A drone's spray boom folds forward at two places for storage. Each fold needs two hinge halves; this is the half.

- Datum: the vertical hinge axis at the height of the boom's axis.
- Each half holds a laminate tube, 14 mm outside and 12 inside. The tube ends 13.5 mm from the datum and has an upright 3 mm hole through it, 9.5 mm from its end.
- Spread, the two tubes lie in one line. The outer one swings forward by 90°, and both positions need a stop.
- An M4 screw on the hinge axis, with a hand nut, clamps the fold.
- Beyond the hinge hangs 0.15 kg at 152 mm; allow 2 g.
- Washed and sprayed daily.
- 240 halves a year.

If each half is a lap cut to the boom's centre line, it fits its own copy turned over, and one drawing serves all four places.

It is turned from 6061 to 17 mm diameter, with a socket 20 mm deep and 14.1 mm wide, then milled. The lap is 7 mm thick under a flat seat for the washer. One corner of its end stays square and meets the other half's shoulder when the boom is straight, and the lap's flank meets it at 90°; the opposite corner is rounded to 8.45 mm so that it can swing.

The load bends the hinge with 0.15 x 19.6 x 0.152 = 0.45 N m, which pries on the lap's edge and pulls the screw with some 53 N. A recess 10 mm wide and 0.3 mm deep round the screw makes the laps touch at their rims, where they grip best. A 3 mm hole across the socket takes a spring pin that holds the tube and sets its angle.

CAD program (CadQuery, mm):

```python
"""Boom joint."""

import cadquery as cq

BOOM_D = 14
JOINT_D, JOINT_L, JOINT_SOCKET, JOINT_SEAT, JOINT_SEAT_W, JOINT_HOLE, JOINT_PLAY = 17, 33, 20, 7, 10, 4.1, 0.1  # lap and sockets
JOINT_RELIEF = (10, 0.3)
JOINT_PIN = (3, 16)
JOINT_PIN_X = 23


def block(x, y, z):
    return (
        cq.Workplane("XY")
        .box(x[1] - x[0], y[1] - y[0], z[1] - z[0], centered=False)
        .translate((x[0], y[0], z[0]))
    )


def joint_corner():
    """What is taken off the lap so that it can swing."""
    swing = cq.Workplane("XY").circle((JOINT_D - JOINT_PLAY) / 2).extrude(-JOINT_D / 2)
    return cq.Workplane("XY").rect(JOINT_D, JOINT_D, centered=False).extrude(-JOINT_D / 2).cut(swing)


def make_boom_joint():
    """One half of a lap hinge about z. The square corner at -y stops it straight."""
    r, bore = JOINT_D / 2, (BOOM_D + JOINT_PLAY) / 2
    outline = [
        (r, 0),
        (r, r),
        (0.3 - JOINT_L, r),
        (-JOINT_L, r - 0.3),
        (-JOINT_L, bore + 0.3),
        (0.3 - JOINT_L, bore),
        (JOINT_SOCKET - JOINT_L, bore),
        (JOINT_SOCKET - JOINT_L, 0),
    ]
    return (
        cq.Workplane("XY")
        .polyline(outline)
        .close()
        .revolve(360, (0, 0, 0), (1, 0, 0))
        .cut(block((-r - JOINT_PLAY, r), (-r, r), (0, r)))
        .cut(block((-JOINT_SEAT_W / 2, JOINT_SEAT_W / 2), (-r, r), (-r, -JOINT_SEAT)))
        .cut(joint_corner())
        .copyWorkplane(cq.Workplane("XY"))
        .pushPoints([(0, 0)])
        .cboreHole(JOINT_HOLE, JOINT_RELIEF[0], JOINT_RELIEF[1])
        .copyWorkplane(cq.Workplane("XY", origin=(0, 0, r)))
        .pushPoints([(-JOINT_PIN_X, 0)])
        .hole(JOINT_PIN[0])
    )


result = make_boom_joint()
```
